Needed: the small pulley of a belt drive that turns a testing machine's ball screw. It drives an 80-tooth wheel at 220 mm centre distance, and the ratio is four to one.

The motor stands with its shaft upward. Heights are from its mounting face. The shaft is 14 mm in diameter and ends at 37 mm. Its 5 x 5 x 25 mm key is centred at 21 mm and stands 2 mm proud. The belt is HTD 5M, 15 mm wide, with its lower edge at 20 mm. Two loose guide flanges, bore 26 mm, 2 mm thick and 37 mm in diameter, are pressed on, one against each end of the teeth. The motor's bracket reaches up to 5 mm.

The motor gives at most 2.2 N m and runs at up to 400 rpm, in both directions. The pulley must not creep along the shaft. Lint gets into the drive. We make 200 machines a year, with one each.

A quarter of 80 teeth is 20, which gives 30.7 mm over the tips. Extruded HTD 5M bar in aluminium 6061-T6 already has these teeth, so the pulley is sawn from it. Bore and flange seats are then turned true to the teeth in a collet.

The belt wraps about 155 degrees, or 8 teeth. At 2.2 N m it pulls with 2.2/0.0159 = 138 N, some 17 N a tooth.

The teeth are 17 mm long, so the 15 mm belt has 1 mm on each side. The flange seats at both ends measure 26.07 mm, for a press fit. They lie just below the groove floors, so each flange stops against the ends of the teeth.

A 25.5 mm hub below the lower flange takes an M4 set screw, which holds the pulley's height. The screw sits opposite the key: the wall there is 5.75 mm, against 3.45 mm over the keyway.

The part in FreeCAD (millimetres):

```python
"""Motor pulley; z = 0 is the hub's lower end, 8 mm above the motor's mounting face."""

import math
import FreeCAD as App
import Part
from FreeCAD import Vector

UP = Vector(0, 0, 1)
LEFT = Vector(-1, 0, 0)
ORIGIN = Vector(0, 0, 0)
EDGE = 0.5
KEY_W = 5
KEY_IN_HUB = 2.3
BELT_PITCH = 5
BELT_W = 15
MOTOR_TEETH, PITCH_LINE, GROOVE_DEPTH, GROOVE_W, TOOTH_TIP_R = 20, 0.57, 2.2, 3.2, 0.43
MOTOR_PULLEY_R = MOTOR_TEETH * BELT_PITCH / 2 / math.pi - PITCH_LINE
TEETH_W = BELT_W + 2
MOTOR_SHAFT_D = 14
MOTOR_HUB_D = 25.5
MOTOR_HUB_L = 11
MOTOR_SET_Z = 5
FLANGE_SEAT_D = 26
FLANGE_PRESS = 0.07
FLANGE_T = 2
MOTOR_PULLEY_L = MOTOR_HUB_L + TEETH_W + FLANGE_T


def turned(corners):
    """A round piece from its half section (radius, z)."""
    points = [Vector(r, 0, z) for r, z in corners]
    return Part.Face(Part.makePolygon(points + points[:1])).revolve(ORIGIN, UP, 360)


def keyway(d, length):
    """DIN 6885 way in a hub for a key 5 x 5, toward +x."""
    return Part.makeBox(d / 2 + KEY_IN_HUB, KEY_W, length, Vector(0, -KEY_W / 2, 0))


def pulley_teeth(radius, teeth, z):
    """The section of an HTD 5M pulley."""
    pitch = 360 / teeth
    half = GROOVE_W / 2
    round_x = radius - GROOVE_DEPTH + half  # centre of the groove's round bottom

    # Centre of the tip rounding, tangent to the groove's side and the outer circle
    tip_y = half + TOOTH_TIP_R
    tip_x = math.sqrt((radius - TOOTH_TIP_R) ** 2 - tip_y ** 2)
    lean = math.atan2(tip_y, tip_x)
    middle = (lean - math.pi / 2) / 2
    mid_x = tip_x + TOOTH_TIP_R * math.cos(middle)
    mid_y = tip_y + TOOTH_TIP_R * math.sin(middle)
    end_x, end_y = radius * math.cos(lean), radius * math.sin(lean)

    def at(x, y, angle):
        return App.Rotation(UP, angle).multVec(Vector(x, y, z))

    edges = []
    for i in range(teeth):
        a, b = i * pitch, (i + 1) * pitch
        edges += [
            Part.Arc(at(round_x, -half, a), at(radius - GROOVE_DEPTH, 0, a), at(round_x, half, a)).toShape(),
            Part.LineSegment(at(round_x, half, a), at(tip_x, half, a)).toShape(),
            Part.Arc(at(tip_x, half, a), at(mid_x, mid_y, a), at(end_x, end_y, a)).toShape(),
            Part.Arc(at(end_x, end_y, a), at(radius, 0, a + pitch / 2), at(end_x, -end_y, b)).toShape(),
            Part.Arc(at(end_x, -end_y, b), at(mid_x, -mid_y, b), at(tip_x, -half, b)).toShape(),
            Part.LineSegment(at(tip_x, -half, b), at(round_x, -half, b)).toShape(),
        ]
    return Part.Face(Part.Wire(edges))


def hub_bore(d, length):
    """The corners (radius, z) of a hub's bore with its lead-ins, from the top down."""
    return [(d / 2 + EDGE, length), (d / 2, length - EDGE), (d / 2, EDGE), (d / 2 + EDGE, 0)]


hub, seat, length, low = MOTOR_HUB_D / 2, (FLANGE_SEAT_D + FLANGE_PRESS) / 2, MOTOR_PULLEY_L, MOTOR_HUB_L - FLANGE_T

part = pulley_teeth(MOTOR_PULLEY_R, MOTOR_TEETH, MOTOR_HUB_L).extrude(UP * TEETH_W)
part = part.fuse(turned([(0, 0), (hub - EDGE, 0), (hub, EDGE), (hub, low - 1), (seat, low),
                         (seat, length - 0.4), (seat - 0.2, length), (0, length)]))
part = part.cut(turned([(0, length), *hub_bore(MOTOR_SHAFT_D, length), (0, 0)]))  # H7
part = part.cut(keyway(MOTOR_SHAFT_D, length))
# M4, across from the key, where the hub is thickest
part = part.cut(Part.makeCylinder(4 / 2, MOTOR_HUB_D, Vector(0, 0, MOTOR_SET_Z), LEFT))

result = part.removeSplitter()
Part.show(result)
```
